The navigation lidar is the highest component of an autonomous forklift and looks out all round through a window just below its flat top. It needs a roof that keeps dust and the glare of ceiling lamps off the window without entering its level view. The lidar's top is 68 mm in diameter with an M5 thread 11 mm deep in its centre; the window reaches from there to 29 mm below, where it is 72 mm across. Door height leaves 123 mm above the lidar. The truck works indoors, loads are limited to knocks in handling, and 300 are needed a year.

The view is the same in all directions, so the roof is a plain disc. At 100 mm across it stands out about 15 mm beyond the window. Halfway down the window, 14.5 mm below the top, it shades all light that comes from steeper than about 45°. Its flat underside stays level with the lidar's top, out of the view.

One M5 × 16 countersunk screw holds it. The disc is 7 mm thick: the 11.4 mm countersink goes 3 mm deep and leaves 4 mm of metal under it, and the screw still has 9 mm of thread in the lidar.

Aluminium 6061-T6 keeps the weight at the top low. The disc is turned from a sawn slug, with a 2 mm chamfer on the upper edge and 1 mm on the lower, so hands meet no sharp rim.

The part in OpenSCAD (millimetres):

```openscad
// Lidar cap.

$fn = 256;
eps = 0.01;

CLEAR_5 = 5.5;

CAP_R = 50;
CAP_T = 7;
CAP_SINK = 11.4;
CAP_BOTTOM_CHAMFER = 1;
CAP_TOP_CHAMFER = 2;

// A lathe profile of (r, z) points
CAP_BLANK = [
    [0, 0],
    [CAP_R - CAP_BOTTOM_CHAMFER, 0],
    [CAP_R, CAP_BOTTOM_CHAMFER],
    [CAP_R, CAP_T - CAP_TOP_CHAMFER],
    [CAP_R - CAP_TOP_CHAMFER, CAP_T],
    [0, CAP_T]
];

// Through hole with a 90 degree countersink, its mouth at z = 0
module countersink_hole(d, sink, depth) {
    sink_h = (sink - d) / 2;

    translate([0, 0, -depth - eps])
        cylinder(h = depth + 2 * eps, d = d);
    translate([0, 0, -sink_h])
        cylinder(h = sink_h + eps, r1 = d / 2, r2 = sink / 2 + eps);
}

module cap() {
    difference() {
        rotate_extrude()
            polygon(CAP_BLANK);
        translate([0, 0, CAP_T])
            countersink_hole(CLEAR_5, CAP_SINK, CAP_T);
    }
}

cap();
```
